When a robot's waist overruns, a lug on the turning part drives a steel ring against a fixed stop. Your part is the cushion between lug and ring, one for each direction.

Datum: the waist axis. The cushion lies against the underside of the turning part, in a ring-shaped space between radii 41.5 and 54.7. From 7 mm down, a fixed housing of radius 45 forms the inner wall. The steel ring, which is the outer wall, ends 10.5 mm down; below it the space widens to radius 58 and is open down to a fixed flange, 16 mm under the turning part. Twelve M4 screw heads stand on the flange, on a circle of 102, and reach up to 12 mm under the turning part. The lug's face and the ring's face are parallel, and 34 mm apart when the cushion begins to work. It stays attached to the lug's face, and the ring's face leaves and returns.

The motor can push with 157 N m at about 50 mm radius. A crash at full speed brings an estimated 37 J, which must be absorbed in about 12 mm, with no metal contact. The surroundings are indoors at 5 to 40 °C, with traces of grease. Two per arm, 1,800 a year.

Absorbing 37 J in 12 mm calls for a spring of 2 × 37 / 12² = 0.5 kN/mm, and a peak force near 6 kN. A solid block of hard TPU, 70 Shore D, comes close to that at 34 long with a section of 8 × 10 mm. The rate is an estimate that a drop test must confirm.

The block bends with the ring space, from radius 46 to 54, and its end faces are parallel in plan so that they meet lug and ring squarely. One end is glued to the lug.

Rubber-like plastic keeps its volume. Shortened by 12 of 34 mm, the 80 mm² section swells to about 124 mm². Down to the ring's lower edge the space offers 13.2 × 7 + 9.7 × 3.5 = 126 mm², and there is more below, so the block can bulge without jamming. The walls keep it from buckling sideways, but the screw heads below are 27 mm apart and would let it bow down between them.

With both ends held flat, a block 10 high and 34 long can bow at a shortening of about 3.3 × (10 / 34)² = 28.5%. That is 9.7 mm, short of the 12, so the space needs a floor. It is asked of the designer of the fixed parts: a flat acetal ring, 91 bore, 115 outside and 4 thick, laid on the flange, with twelve 8 mm holes for the screw heads. Its top is level with the heads, 2 mm under the block and 1.5 mm under the steel ring. At 9.7 mm of travel the block has swollen to about 10 × √(34 / 24.3) = 11.8 high, so only 0.2 mm is left for it to bow into. Down to the floor the space offers 126 + 13 × 1.5 = 146 mm², enough for the bulge. Without this ring the block can bow down out of its place in a crash, so the arm must not run before the ring is in.

The motor alone gives 157 / 0.05 = 3.1 kN, about 6 mm of travel. At 1,800 a year a small injection mould pays. The sides and the ends have 1.1° draft. Each end therefore leans 0.2 mm over its height, which the glue fills at the lug and the first push closes at the ring.

CAD program (CadQuery, mm):

```python
"""Stop buffer. The waist axis is the Y axis; y = 0 is the top, against the turning part, and y runs downward."""

import math
import cadquery as cq

DRAFT = math.tan(math.radians(1.1))


def sector(inner, outer, corner, aside, proud=0.05):
    """A piece of a ring; its flanks lie aside of the middle ray. Each corner is (x, y, radius), hollow if negative."""
    x = aside - corner
    low = math.sqrt((inner + corner + 0.05) ** 2 - x**2)
    high = math.sqrt((outer - corner + proud) ** 2 - x**2)
    return [(x, low, corner), (x, high, corner), (0, 0, outer), (-x, high, corner), (-x, low, corner), (0, 0, -inner)]


def tangents(corners):
    """The outward angle of the straight that leaves each corner."""
    return [math.atan2(b[1] - a[1], b[0] - a[0]) - math.acos((a[2] - b[2]) / math.dist(a[:2], b[:2])) for a, b in zip(corners, corners[1:] + corners[:1])]


STOP_THICK = 10
STOP_LUG_R = 54
BUFFER_WIDE = 8
BUFFER_LONG = 34
BUFFER_EDGE = sector(STOP_LUG_R - BUFFER_WIDE, STOP_LUG_R, 0.8, BUFFER_LONG / 2)


def outline(plane, corners, inset=0):
    def rim(corner, angle):
        return corner[0] + (corner[2] - inset) * math.cos(angle), corner[1] + (corner[2] - inset) * math.sin(angle)

    out = tangents(corners)
    sketch = plane.moveTo(*rim(corners[0], out[-1]))
    for k, corner in enumerate(corners):
        if k:
            sketch = sketch.lineTo(*rim(corner, out[k - 1]))
        turn = (out[k] - out[k - 1]) % math.copysign(2 * math.pi, corner[2])
        sketch = sketch.threePointArc(rim(corner, out[k - 1] + turn / 2), rim(corner, out[k]))
    return sketch.close()


top = outline(cq.Workplane("XZ"), BUFFER_EDGE)
result = outline(top.workplane(offset=-STOP_THICK), BUFFER_EDGE, DRAFT * STOP_THICK).loft(ruled=True)
```
